Design the piece that holds a driven wheel's axle bearings on a cleaning robot's end plate. The plate is 3 mm thick; take its wheel side as zero, outward positive. It has a 40.3 mm hole and four 5.5 mm holes on a 52 mm circle, reached by M5 x 10 screws from the wheel side.

Two sealed bearings, 15 x 32 x 9, with a 10 mm spacer between them, fill -22 to 6. They go in from outside, already on the axle, and must stay there. The wheel's hollow is 60 mm across and ends at -25. A chain sprocket starts at 16, and the pins of its chain reach in to 11.9.

The wheel carries up to 162 N at -33.5, and the chain pulls up to 350 N at 18.7. It gets rain and wash water. We need 1,200 a year.

The bearings have to sit mostly inside the wheel, so the housing is a 40 mm barrel through the plate with a 62 mm flange on the outside. The barrel reaches to -24, which leaves 1 mm to the wheel's web and 10 mm all round in its hollow.

I turn it from 6061-T6 and anodise it. Both bearing seats are one 32 mm bore cut in one setting, so they are in line. A 2 mm lip with a 27 mm opening stops the outer ring at the inner end and stays clear of the inner ring. A circlip groove at 6 holds the stack from outside.

The wall round the bearings is 4 mm. The flange is 7 mm thick, and the M5 screws pass 3 mm of plate and fill the rest of their length with thread. The flange ends at 10, which is 6 mm short of the sprocket and 1.9 mm short of the chain's pins.

CAD program (CadQuery, mm):

```python
"""Axle housing."""

import cadquery as cq

PLATE = 3  # thickness of the end plate
HUB_BACK = -25
LEAD = 0.5  # lead-in chamfers
BEARING_D = 32
BEARING_W = 9
SPACER_L = 10
COLLAR_L = 3
LIP_D = 27  # bears on the outer ring only
CLIP_GROOVE = 33.7
CLIP_SLOT = 1.3
STACK = 2 * BEARING_W + SPACER_L  # two bearings and their spacer
BEARING_Z = HUB_BACK + COLLAR_L
HOUSING_D, HOUSING_FLANGE, HOUSING_T, HOUSING_LIP, HOUSING_PCD = 40, 62, 7, 2, 52

seat, body, flange, lip, groove = BEARING_D / 2, HOUSING_D / 2, HOUSING_FLANGE / 2, LIP_D / 2, CLIP_GROOVE / 2
nose, clip, top = BEARING_Z - HOUSING_LIP, BEARING_Z + STACK, PLATE + HOUSING_T
housing = (
    cq.Workplane("XZ")
    .polyline([(lip, nose), (body - 2 * LEAD, nose), (body, nose + 2 * LEAD), (body, PLATE), (flange - LEAD, PLATE), (flange, PLATE + LEAD),
               (flange, top - LEAD), (flange - LEAD, top), (seat + LEAD, top), (seat, top - LEAD), (seat, clip + CLIP_SLOT), (groove, clip + CLIP_SLOT),
               (groove, clip), (seat, clip), (seat, BEARING_Z), (lip, BEARING_Z)])
    .close()
    .revolve(360, (0, 0, 0), (0, 1, 0))
    .faces(">Z")
    .workplane(origin=(0, 0, top))
    .polarArray(HOUSING_PCD / 2, 45, 360, 4)
    .hole(5)
)

result = housing
```
